A drone's camera hangs from a bridge that rolls 30° each way. At the rear, the bridge's middle must stay open for the camera's tail, so a separate plate spans each side. Coordinates: x outward and y up, from the roll axis.

- Inner end: a yoke arm from x = 31 to 38, 20 mm high, with M3 threads at (34.5, ±6). Nothing may stand inside x = 31.
- Outer end: a block from x = 129.5 to 141.5, y = -20 to 0, with M3 threads at (135.5, -4) and (135.5, -16).
- Fixed structure overhead, which the plate must clear at full roll: underside 29 mm above the axis out to 24 mm aside, and 37 mm above out to 45 mm aside. On each side a 4 mm brace of the landing gear also runs fore and aft over the plate, its centre 66.3 mm aside and 47 mm above the axis.
- Each plate carries about 10 N at its outer end.
- One shape should serve left and right.
- 120 a year; every gram rolls with the camera.

Roll clearance draws the top edge. It falls from 12 mm above the axis at the yoke to 7 mm at x = 55 and 1 mm at the outer end. Tipped up 30°, it passes 1.9 mm under the nearer structure and 3.1 mm under the farther one, and clears the brace by 2.8 mm.

The bottom edge runs straight at y = -21, which gives the plate about 31 mm of depth near the yoke. Five triangular windows leave a lattice with a 4 mm lower chord. The load there is small: 10 N × 97 mm over about 27 mm of depth is 36 N, or 6 MPa in a 4 x 1.5 mm chord. So the depth serves stiffness, and the windows cost little strength.

It is laser cut from 1.5 mm 6061-T6, tumbled and anodised. Being flat with plain through holes, the same piece turns over for the other side.

CAD program (build123d, mm):

```python
"""Rear bridge plate. One on each side, from the yoke outward, which leaves the middle open for the camera's tail"""

from build123d import *

THIN = 1.5
M3_CLEAR = 3.4
BRIDGE_LOW = -21
BRIDGE_TOP = [(18, 15), (55, 7), (82, 2.5), (143, 1)]
CHORD = 4
CHEEK_IN = 128
CHEEK_GAP = 12
CHEEK_MID = CHEEK_IN + THIN + CHEEK_GAP / 2
CORNER_H = 20
CORNER_BRIDGE_HOLES = 6
CENTRE_GAP = 62
CENTRE_ARM = 7
CENTRE_ARM_SCREWS = 6
CUT = Mode.SUBTRACT
CENTRE_ARM_HOLES = [((CENTRE_GAP + CENTRE_ARM) / 2, end * CENTRE_ARM_SCREWS) for end in (-1, 1)]
CORNER_HOLES = [(CHEEK_MID, end * CORNER_BRIDGE_HOLES - CORNER_H / 2) for end in (-1, 1)]


def rounded(points, radius):
    with BuildSketch(mode=Mode.PRIVATE) as sketch:
        area = sum(a[0] * b[1] - b[0] * a[1] for a, b in zip(points, points[1:] + points[:1]))
        Polygon(*(points if area > 0 else points[::-1]), align=None)
        fillet(sketch.vertices(), radius)
    return sketch.sketch


def holes(points, d):
    with BuildSketch(mode=Mode.PRIVATE) as sketch:
        with Locations(*points):
            Circle(d / 2)
    return sketch.sketch


def bridge_top(x):
    return next(ya + (yb - ya) * (x - xa) / (xb - xa) for (xa, ya), (xb, yb) in zip(BRIDGE_TOP, BRIDGE_TOP[1:]) if x <= xb)


def lattice(side, first=0):
    """A row of triangular windows in one side of the bridge."""
    low, pitch, top = BRIDGE_LOW + CHORD, 14, lambda x: bridge_top(x) - 4.5
    with BuildSketch(mode=Mode.PRIVATE) as sketch:
        for k in range(first, 6):
            x = 38 + k * pitch
            a, b = x - pitch + 3, x + pitch - 3
            points = [(a, low), (b, low), (x, top(x))] if k % 2 == 0 else [(a, top(a)), (x, low), (b, top(b))]
            add(rounded([(side * u, v) for u, v in points], 2.5))
    return sketch.sketch


inner = CENTRE_GAP / 2
with BuildPart() as plate:
    with BuildSketch():
        add(rounded([(inner, BRIDGE_LOW), (inner, bridge_top(inner)), *BRIDGE_TOP[1:], (BRIDGE_TOP[-1][0], BRIDGE_LOW)], 4))
        add(lattice(1, first=1), mode=CUT)
        add(holes(CORNER_HOLES + CENTRE_ARM_HOLES, M3_CLEAR), mode=CUT)
    extrude(amount=THIN)

result = plate.part
```
